Each slide of a small two-axis positioner is pulled by a closed toothed belt. This part fixes one run of the belt to the slide; the same piece serves both axes.

- Belt: 6 mm wide, 1.4 thick over its teeth, 2 mm pitch. It lies flat on the slide's mounting face.
- Two M3 threads in that face, 12 apart, one on each side of the belt.
- Greatest pull: 30 N, either way.
- The belt's other run passes 13.6 above the mounting face. The part is slipped in between the runs and screwed down there.
- The grip should not depend on how hard the screws are tightened.
- Six per product, 1800 a year, in dry air with some solvent vapour.

To make the grip independent of torque, the clamp must bottom on the slide itself. It stands on two feet beside the belt, with a channel between them 1.1 deep. The 1.4 belt is thus squeezed by 0.3, whatever the screws do.

The channel is 6.4 wide, 0.2 clear of the belt on each side. The body is 12 long, so six teeth lie under it, and 18 across to take both screws in 3.2 holes. It is 4.5 thick. With a low screw head of about 1.7 it stands 6.2 high, leaving some 7 mm to the other run, enough to lift it in over the belt.

A flat block with one straight channel is quick to mill from 6061 bar. Tumbling takes off the burrs that would cut the belt. Whether the squeeze holds 30 N without slip is to be tested.

CAD program (FreeCAD, mm):

```python
"""Belt clamp. Seats on its two feet, with the belt squeezed in the channel between them."""

import FreeCAD as App
import Part
from FreeCAD import Vector

Z = Vector(0, 0, 1)
CLEAR = {3: 3.4, 4: 4.5, 5: 5.5}
SQUEEZE = 0.3  # of the belt under the clamp
BELT_W = 6
BELT_T = 1.4
BELT_CLAMP = (12, 18, 4.5)
BELT_CLAMP_SCREW = 6


def slab(w, d, r, z0, z1):
    """A rounded rectangle, drawn at z0 and extruded to z1."""
    box = Part.makeBox(w, d, z1 - z0, Vector(-w / 2, -d / 2, z0))
    if not r:
        return box
    corners = [e for e in box.Edges if abs(e.BoundBox.ZLength - (z1 - z0)) < 0.001]
    return box.makeFillet(r, corners)


def holes(d, depth, mouths, way):
    """Holes that start at the mouths and run along way."""
    return [Part.makeCylinder(d / 2, depth, Vector(*mouth), way) for mouth in mouths]


clamp = slab(*BELT_CLAMP[:2], 1, 0, BELT_CLAMP[2])
clamp = clamp.cut(slab(BELT_CLAMP[0], BELT_W + 0.4, 0, 0, BELT_T - SQUEEZE))
for hole in holes(CLEAR[3] - 0.2, BELT_CLAMP[2], [(0, side * BELT_CLAMP_SCREW, 0) for side in (-1, 1)], Z):
    clamp = clamp.cut(hole)

result = clamp.removeSplitter()
Part.show(result)
```
